- Body and grip of a suction blast gun, held in a thick glove inside a sandblast cabinet.
- Datum: barrel axis at y 0; x forward, y up, in mm. All axes below except the trigger pin's lie in one plane.
- Nozzle nut: M24 × 1.5, on a nose ending at x 96.
- Air jet: M8 × 1, shoulder at x 62, tip at x 94, bore 3. A socket turns its 10 mm hexagon through the nose.
- Grit hose, 13 bore: from below at x 73, to y −42.
- Air hose tail: G1/4, from below at x −14, y −112.
- Valve: axis y −26. M14 × 1.5 plug at x −38; 7 mm stem leaves at x 22. Its seat O-ring, 11 across, seals near x −2; the stem's O-ring, 7.5 across, seals in the guide at x 17.
- Trigger: 3 mm pin at x 22, y −12.5; cheeks 17.2 apart.
- Air: works at 5.5 bar, must hold 8.6.
- 3,000 a year.

Air must go from the handle through a valve to the jet, and grit must join it in the head. I put every passage axis in one plane. The die then parts on that plane, and four slides core the passages from the front, rear, top and bottom.

Die-cast A380 aluminium keeps the gun light in the hand. The inner threads and close bores are machined afterwards, because cored holes taper.

A 5 mm drilled hole leads from the valve up to the barrel. Its 19.6 mm² is nearly three times the jet's 7.1 mm², so the jet still sets the flow. The valve seat is a milled cone, from 12.5 to 8.9 mm at 20 degrees a side, which leads the O-ring in without a sharp edge.

The wall at the valve thread is 3 mm: 0.86 × 7 / 3 = 2 MPa. The head's bore of 17 to 18 mm admits a socket for the jet and leaves about 5 mm of wall beside the grit inlet. The grip is 28 mm thick, recessed from both sides to avoid a heavy solid section.

CAD program (CadQuery, mm):

```python
"""Gun body."""

import cadquery as cq
from math import radians, tan

G14 = 13.157
GUN_HALF = 14
VALVE_Y, HANDLE_X, SUCTION_X, CROSS_X, CROSS_TOP = -26, -14, 73, 5, 14
NOSE_X, JET_X, VALVE_REAR, SEAT_X, VALVE_FRONT, HANDLE_END, SUCTION_END = 96, 62, -38, -5, 22, -112, -42
# the local y axis of each plane is the axis of its turned features
BARREL, VALVE = (cq.Plane.named("ZX", (0, y, 0)) for y in (0, VALVE_Y))
HANDLE, SUCTION, CROSS = (cq.Plane.named("XY", (x, 0, 0)) for x in (HANDLE_X, SUCTION_X, CROSS_X))
NOSE_THREAD = 24
NOSE_L = 11
PLUG_THREAD = 14
JET_THREAD = 8
GUN_CORES = {"+X": [(BARREL, [(0, CROSS_X + 2), (2.7, CROSS_X + 2), (3.3, JET_X), (8.5, JET_X), (9.1, NOSE_X), (0, NOSE_X)])],
             "-X": [(VALVE, [(0, VALVE_REAR), (5.9, VALVE_REAR), (4.9, -4), (4.15, -2.5), (4, CROSS_X + 3.5), (3.1, CROSS_X + 7), (2.9, 18), (0, 18)])],  # its cone leads the stem's O-ring into the guide
             "+Y": [(CROSS, [(0, CROSS_TOP), (3.2, CROSS_TOP), (2.3, 2), (2, -8), (0, -8)])],
             "-Y": [(HANDLE, [(0, HANDLE_END), (5.6, HANDLE_END), (4, VALVE_Y), (0, VALVE_Y)]), (SUCTION, [(0, SUCTION_END), (5.2, SUCTION_END), (4.5, 0), (0, 0)])]}
STEM_D = 7
THROAT = 8.9
CHAMBER, SEAT_LEAD = 12.5, 20  # the seat is a cone of 20 degrees a side: it leads the ring in and bears all of it, clear of the throat's edge
SEAT_END = SEAT_X + (CHAMBER - THROAT) / 2 / tan(radians(SEAT_LEAD))
TRIGGER_Y = -12.5
TRIGGER = cq.Plane.named("XZ", (VALVE_FRONT, TRIGGER_Y, 0))
TRIGGER_PIN = 3
# on, start, way, d, depth, thread, thread_l
GUN_BORES = [(VALVE, VALVE_REAR, 1, CHAMBER, SEAT_X - VALVE_REAR, PLUG_THREAD, 18),  # valve chamber
             (VALVE, VALVE_REAR, 1, THROAT, CROSS_X + 3 - VALVE_REAR, 0, 0),  # throat, wide enough for the stem's O-ring to pass the cross hole
             (VALVE, VALVE_REAR, 1, STEM_D, VALVE_FRONT - VALVE_REAR + 1, 0, 0),  # stem guide
             (CROSS, CROSS_TOP, -1, 7, 12, 8, 10),  # port for a DIN 908 M8 x 1 plug
             (CROSS, CROSS_TOP, -1, 5, 38, 0, 0),  # from the throat up to the barrel
             (BARREL, JET_X, -1, 7, JET_X - CROSS_X - 2, JET_THREAD, 14),
             (HANDLE, HANDLE_END, 1, 11.8, 16, G14, 12.5),
             (TRIGGER, 8, -1, TRIGGER_PIN + 0.1, 18, 0, 0)]
PIPE_D = 14


def box(x0, x1, y0, y1):
    return [(x0, y0), (x1, y0), (x1, y1), (x0, y1)]


def turn(profile, about):
    """Revolves (radius, height) points about the local y axis of a plane."""
    return cq.Workplane(about).polyline(profile).close().revolve(360, (0, 0, 0), (0, 1, 0))


def gun_casting():
    """The body's outside, before cores and drills."""
    neck = NOSE_X - NOSE_L
    grip = [(5, -42), (-32, -42), (-40, -100), (5, -100)]
    # offset in and back out, which rounds the corners
    pocket = (
        cq.Workplane("XY", origin=(0, 0, GUN_HALF))
        .polyline(grip).close()
        .offset2D(-7).offset2D(7 - 3.5)
        .extrude(2 - GUN_HALF, taper=3)
    )
    body = (
        cq.Workplane("XY")
        .polyline(grip).close()
        .offset2D(-7).offset2D(7)
        .extrude(GUN_HALF, taper=2)
        .cut(pocket)
        .edges().filter(lambda edge: abs(edge.Center().z - 2) < 0.01)
        .fillet(1)
        .mirror("XY", union=True)
    )
    web = (
        cq.Workplane("XY", origin=(0, 0, -2))
        .polyline([(0, 0), (-24, -20), (-27, -44), (2, -44), (14, VALVE_Y), (18, -19), (22, TRIGGER_Y), (40, TRIGGER_Y), (54, 0)])  # its lower edge stops the trigger
        .close()
        .extrude(4)
    )
    return (
        body.union(web)
        .union(turn([(0, -1.5), (4.5, -1), (7.2, 3), (7.5, 54), (GUN_HALF, 63), (GUN_HALF, neck - 2), (NOSE_THREAD / 2, neck), (NOSE_THREAD / 2, NOSE_X), (0, NOSE_X)], BARREL))
        .union(turn([(0, VALVE_REAR), (10, VALVE_REAR), (10, -2), (6.8, 4), (6.8, VALVE_FRONT - 1), (5.5, VALVE_FRONT), (0, VALVE_FRONT)], VALVE))
        .union(turn([(0, HANDLE_END), (10.5, HANDLE_END), (10.5, -98), (8.5, -92), (7.8, VALVE_Y), (0, VALVE_Y)], HANDLE))
        .union(turn([(0, SUCTION_END), (6.5, SUCTION_END), (PIPE_D / 2 + 0.4, SUCTION_END + 3), (PIPE_D / 2, SUCTION_END + 4), (PIPE_D / 2, -19), (8, -17), (8, 0), (0, 0)], SUCTION))
        .union(turn([(0, VALVE_Y), (4.5, VALVE_Y), (4.5, -5), (6.8, 1), (6.8, CROSS_TOP), (0, CROSS_TOP)], CROSS))
        .union(turn([(0, -8), (3.8, -8), (4.2, 0), (3.8, 8), (0, 8)], TRIGGER))
    )


body = gun_casting()
for slide in GUN_CORES.values():
    for about, profile in slide:
        body = body.cut(turn(profile, about))
for on, start, way, d, depth, thread, thread_l in GUN_BORES:
    r, end = d / 2, start + way * depth
    body = body.cut(turn([(0, start), (r, start), (r, end), (0, end + way * r * tan(radians(31)))], on))
    if thread:
        body = body.cut(turn(box(0, thread / 2, start, start + way * thread_l), on))
body = body.cut(turn([(0, SEAT_X), (CHAMBER / 2, SEAT_X), (THROAT / 2, SEAT_END), (0, SEAT_END)], VALVE))  # valve seat

result = body
```
